Rotor vibration blurs the picture of a small aircraft's nose camera. One part on its right side must carry the camera, keep vibration from it and let it tilt.

- It sits in a window through a 4 mm metal frame. Corners (x, z) in mm: (−105.3, 28.8), (−94, 31.8), (−90, 25), (−94.5, 15), (−103.5, 15), (−109, 19.5), radius 1.8.
- The frame's inner face is 1.2 mm from the camera's side.
- Two M2 screws with 5 mm washers pass from outside into the camera. The upper is the pivot, at (−99.2, 27). The lower is 5.2 mm from it and swings from 10 to 40° forward of straight down.
- The screws' friction must hold the chosen tilt.
- A 2 mm stop screw passes the frame's inner face at (−101.6, 12.5).
- Outdoor use, 1,500 a year.

Silicone stays soft in cold and sun, and grips the camera's side well. The part is pressed in one piece.

A plug fills the window, whose uneven shape keeps it from turning. It is 2.8 mm deep in the 4 mm frame, so washers and part of the screw heads sink into the 1.2 mm left over.

On the camera's side, a flange reaches 1 mm past the window all round and stops the plug from pulling through. It still misses the stop screw by about 0.5 mm. The flange is 1.35 mm thick in a gap of 1.2 mm. This squeeze of 0.15 mm, with the pull of the screws, gives the friction that holds the tilt.

The pivot hole is 2.05 mm wide, close on the M2 screw. The lower screw runs in a curved slot of the same width. It covers 7 to 43°, so the screw never meets its ends within the range.

CAD program (CadQuery, mm):

```python
"""Right camera damper."""

import math
import cadquery as cq

CHEEK_Y = 11.2
CHEEK_T = 4
WINDOW_R = 1.8
CHEEK_WINDOW = [(-105.3, 28.8), (-94, 31.8), (-90, 25), (-94.5, 15), (-103.5, 15), (-109, 19.5)]
CAMERA_PIVOT = (-99.2, 0, 27)
TILT_RANGE = (10, 40)
CAMERA_W, CAMERA_SCREW_PITCH = 20, 5.2  # standard 20 mm camera, two M2 a side
SLOT_OVERRUN = 3
DAMPER_FLANGE, DAMPER_RECESS, DAMPER_SQUEEZE, DAMPER_HOLE = 1, 1.2, 0.15, 2.05


def window(grow=0):
    """The cheek's window with its corners rounded, grown all round."""
    return (
        cq.Workplane("XZ")
        .polyline(CHEEK_WINDOW)
        .close()
        .offset2D(-WINDOW_R)
        .offset2D(WINDOW_R + grow)
    )


def polar(radius, angle):
    return radius * math.cos(math.radians(angle)), radius * math.sin(math.radians(angle))


def make_right_damper():
    """Keyed into the cheek's window. The upper hole is the camera's pivot; the lower screw swings in the curved slot."""
    plug = window().extrude(-(CHEEK_T - DAMPER_RECESS))
    flange = window(DAMPER_FLANGE).extrude(CHEEK_Y - CAMERA_W / 2 + DAMPER_SQUEEZE)

    start = -90 - TILT_RANGE[1] - SLOT_OVERRUN
    end = -90 - TILT_RANGE[0] + SLOT_OVERRUN
    middle = (start + end) / 2
    inner = CAMERA_SCREW_PITCH - DAMPER_HOLE / 2
    outer = CAMERA_SCREW_PITCH + DAMPER_HOLE / 2

    pivot = (
        cq.Workplane("XZ", origin=CAMERA_PIVOT)
        .circle(DAMPER_HOLE / 2)
        .extrude(CHEEK_T, both=True)
    )
    slot = (
        cq.Workplane("XZ", origin=CAMERA_PIVOT)
        .moveTo(*polar(outer, start))
        .threePointArc(polar(outer, middle), polar(outer, end))
        .tangentArcPoint(polar(inner, end), relative=False)
        .threePointArc(polar(inner, middle), polar(inner, start))
        .tangentArcPoint(polar(outer, start), relative=False)
        .close()
        .extrude(CHEEK_T, both=True)
    )
    return plug.union(flange).cut(pivot).cut(slot)


result = make_right_damper()
```
